Please design the end fastener for a gripper's jaw shaft. It holds the inner ring of a ball bearing (25 mm bore, 32 mm across the inner ring) against the shaft's shoulder. Take the bearing's outer face as zero. The shaft ends 0.5 mm below it and has an M12 thread, 21 mm deep. A retaining plate with a 41 mm hole lies on the outer ring, up to 5 mm, and must not be touched, as the shaft turns through about 40° with every bag. The plate's three M4 cap screws sit on a 58 mm circle, and their heads stand up to 9 mm. Side thrust is up to 1 kN. It is in plain view at the ends of the gripper and has to come off without special tools. Two shafts, both ends: 480 a year.

Since the shaft stops 0.5 mm short, whatever screws into it clamps the bearing's ring and not the shaft. I make stud and head in one piece: an M12 stud 19 mm long, with a relief under the head so that it screws right home.

The bearing face is 32 mm across, just the width of the inner ring. A 2 mm chamfer then widens the head to 36 mm, which turns inside the 41 mm hole with 2.5 mm to spare. The head is 20 mm high, so 15 mm stand clear of the plate, and a 4.5 mm cross hole, 13 mm up, takes a tommy bar. At mid-height this hole would be too low: a 4 mm bar in it would reach down to 7.75 mm, strike the plate's screw heads by up to 1.25 mm and only swing between them. At 13 mm the bar passes 1.75 mm over the heads.

Aluminium 6061-T6, turned from bar, is enough: 1 kN on the 9.4 mm relief is 14 MPa. It keeps weight off the gripper, and the outer edge is chamfered by 3 mm.

CAD program (OpenSCAD, mm):

```openscad
// Shaft cap.

$fn = 96;

CLEAR = 4.5;  // clearance hole for M4
CAP_STUD = 19;
CAP_RADIUS = 18;
eps = 0.1;

// Revolves a half section (radius, z) about z.
module turned(profile) {
    rotate_extrude() polygon(profile);
}

// screwed in by its M12 stud, it bears on the bearing's inner ring
module cap() {
    difference() {
        turned([
            [0, -CAP_STUD], [4.8, -CAP_STUD], [6, 1.2 - CAP_STUD], [6, -4],
            [4.7, -4], [4.7, 0], [CAP_RADIUS - 2, 0], [CAP_RADIUS, 2],
            [CAP_RADIUS, 17], [CAP_RADIUS - 3, 20], [0, 20]
        ]);

        // for a tommy bar, which passes over the retaining plate's screws
        translate([0, 0, 13])
            rotate([0, 90, 0])
                cylinder(d = CLEAR, h = 2 * (CAP_RADIUS + eps), center = true);
    }
}

cap();
```
